- End flange of a vacuum cross, sealing on a flat copper gasket against an ISO 3669 DN100 flange.
- Datum: the sealing face.
- Set by the standard: 152 mm across, 20 mm thick; 16 holes of 8.4 mm on 130.3 mm; gasket recess 120.6 mm; knife tip on 115.3 mm, 0.65 mm under the face, with a 20° outer flank; inner floor 1.2 mm under the face.
- Gasket: 120.45 x 101.8 x 2 mm. Each knife sinks 0.35 mm into it.
- Tube: 101.6 mm outside, 97.4 mm bore, its end 9 mm behind the face. It is welded from the vacuum side.
- Test helium must reach the gasket with the faces touching.
- Loads: about 145 kN of sealing force, 71 N·m of bending.
- Baked at 300 °C; 300 a year.

Most of the face is the standard's, so my work is the tube joint and making the knife edge cuttable.

The tube sits in a socket of 101.9 mm, 11 mm deep from the back. It bottoms on a step whose bore matches its own 97.4 mm, so the torch meets a flush seam 9 mm inside the port, and the gap behind the weld opens to the air.

The 20° flank would end in a sharp corner at the recess wall, which a tool's nose cannot finish. I put a groove 1.5 mm wide there, 1.6 mm under the face. That leaves 1.15 mm of flank, and the gasket uses 0.35/tan 20° = 0.96 mm.

Two vee grooves, 0.8 mm deep, run from the recess to the rim between bolt holes and carry the helium.

It is turned on both sides from a 304L ring blank, with the knife edge sunk under the face for protection, then drilled and grooved.

The model, in CadQuery:

```python
"""Fixed flange CF100."""

from math import radians, tan
import cadquery as cq


class CF100:
    d, thick, holes, hole_d, bolt_circle, recess_d, knife_d = 152, 20, 16, 8.4, 130.3, 120.6, 115.3  # ISO 3669 DN100 CF
    bore, setback = 97.4, 9  # setback: from the face to the tube's end
    socket_d = 101.9  # tube socket


KNIFE_DEPTH = 0.65
FLOOR_DEPTH = 1.2
OUTER_SLOPE = 20
INNER_SLOPE = 70  # chosen to give the tip a right angle
ROOT_W = 1.5  # a fixed flange's flank ends in a groove for the tool, deeper than the gasket reaches
RIM_CHAMFER = 0.5
EDGE_BREAK = 0.2
RIM_GROOVE_W = 1
RIM_GROOVE_DEPTH = 0.4
LEAK_GROOVE_DEPTH = 0.8  # 90 degree vee that leads test helium to the gasket
LEAK_RUN_OUT = 0.6  # past the recess wall, in the air over the foot of the flank


def flank_z(cf, r):
    """Height of the knife's outer flank at a radius."""
    return -KNIFE_DEPTH - (r - cf.knife_d / 2) * tan(radians(OUTER_SLOPE))


def knife_edge(cf):
    """(r, z) from the recess wall inward: the wall's foot, the tip, the inner foot."""
    wall, tip = cf.recess_d / 2, cf.knife_d / 2
    inner_foot = tip - (FLOOR_DEPTH - KNIFE_DEPTH) / tan(radians(INNER_SLOPE))
    return [(wall, flank_z(cf, wall)), (tip, -KNIFE_DEPTH), (inner_foot, -FLOOR_DEPTH)]


def port_section(cf, thick):
    """Half section of a port's hollow: gasket recess, knife edge, bore and tube socket."""
    wall, bore, socket = cf.recess_d / 2, cf.bore / 2, cf.socket_d / 2
    return (
        cq.Workplane("XZ")
        .polyline([
            (0, 0), (wall + EDGE_BREAK, 0), (wall, -EDGE_BREAK), *knife_edge(cf), (bore, -FLOOR_DEPTH),
            (bore, -cf.setback), (socket, -cf.setback), (socket, EDGE_BREAK - thick),
            (socket + EDGE_BREAK, -thick), (0, -thick),
        ])
        .close()
    )


def bolt_disc(cf):
    """The flange's disc with its bolt holes. The face lies on z = 0 and looks up."""
    disc = (
        cq.Workplane("XY")
        .circle(cf.d / 2)
        .extrude(-cf.thick)
        .edges("%CIRCLE")
        .chamfer(RIM_CHAMFER)
        .polarArray(cf.bolt_circle / 2, 180 / cf.holes, 360, cf.holes)
        .hole(cf.hole_d)
        .edges("%CIRCLE")
        .edges(cq.selectors.RadiusNthSelector(0))
        .chamfer(EDGE_BREAK)
    )
    rim_groove = (
        cq.Workplane("XZ")
        .moveTo(cf.d / 2, -cf.thick / 2)
        .rect(2 * RIM_GROOVE_DEPTH, RIM_GROOVE_W)
        .revolve(360, (0, 0, 0), (0, 1, 0))
    )
    start = cf.recess_d / 2 - LEAK_RUN_OUT
    # leak grooves, outside the knife edge
    leak_groove = (
        cq.Workplane("YZ", origin=(start, 0, 0))
        .polygon(4, 2 * LEAK_GROOVE_DEPTH)
        .extrude(cf.d / 2)
    )
    return disc.cut(rim_groove).cut(leak_groove).cut(leak_groove.mirror("YZ"))


cf = CF100

port = port_section(cf, cf.thick).revolve(360, (0, 0, 0), (0, 1, 0))
root_groove = (
    cq.Workplane("XY")
    .circle(cf.recess_d / 2)
    .circle(cf.recess_d / 2 - ROOT_W)
    .extrude(flank_z(cf, cf.recess_d / 2))
)
flange = bolt_disc(cf).cut(port).cut(root_groove)

result = flange
```
